Six posts hold the two decks of a racing quadcopter apart, which makes 3,000 posts a year.

- The decks' facing sides are 25 mm apart.
- An M3 screw enters each end and reaches 4 mm in.
- Soft sleeves with bores of 4.6 and 4.7 mm are pushed on over one end. They carry the camera and aerials, and mustn't creep along or round the post.
- A propeller's tip passes 5.5 mm from the post's axis, and a sleeve's wall has to fit in between.
- Each post's share of the battery's tug is 1.3 N, in any direction.
- Crashes and wet grass are normal, and every gram counts.

Nothing here loads the post much, so the M3 threads and the sleeves decide its diameter. It is 4.8 mm across, which leaves 0.9 mm of wall outside the thread. Bending it as a post fixed at both ends gives 1.3 x 12.5 = 16 N mm, under 2 MPa at the threaded end.

6061 aluminium weighs a third of steel, turns well from bar, and stands wet grass without a coating. The length is 25 mm, faced at both ends, since it sets the decks' spacing.

The outside is knurled to 5 mm over the crests. The model leaves the knurl out, so the drawing must call for it. The crests stand slightly proud and bite into the soft sleeves, and they give fingers a hold while the screws are tightened. Chamfers of 0.2 mm start the sleeves.

Each end is drilled 8.5 mm deep and threaded for 6 mm, so a screw reaching 4 mm never bottoms. The middle 8 mm stays solid.

The model, in FreeCAD:

```python
"""Standoff, M3 in both ends. The knurl outside, 5 mm over its crests, is not modelled: the cylinder is plain."""

import FreeCAD as App
import Part
from FreeCAD import Vector

POST_D, POST_L, POST_THREAD, POST_DRILLED = 4.8, 25, 6, 8.5
LEAD_IN = 0.2

post = Part.makeCylinder(POST_D / 2, POST_L)
post = post.makeChamfer(LEAD_IN, [e for e in post.Edges if isinstance(e.Curve, Part.Circle)])
for end, inward in ((Vector(0, 0, POST_L), Vector(0, 0, -1)), (Vector(0, 0, 0), Vector(0, 0, 1))):
    drilled = Part.makeCylinder(2.5 / 2, POST_DRILLED, end, inward)
    thread = Part.makeCylinder(3 / 2, POST_THREAD, end, inward)
    post = post.cut(drilled.fuse(thread))

result = post.removeSplitter()
Part.show(result)
```
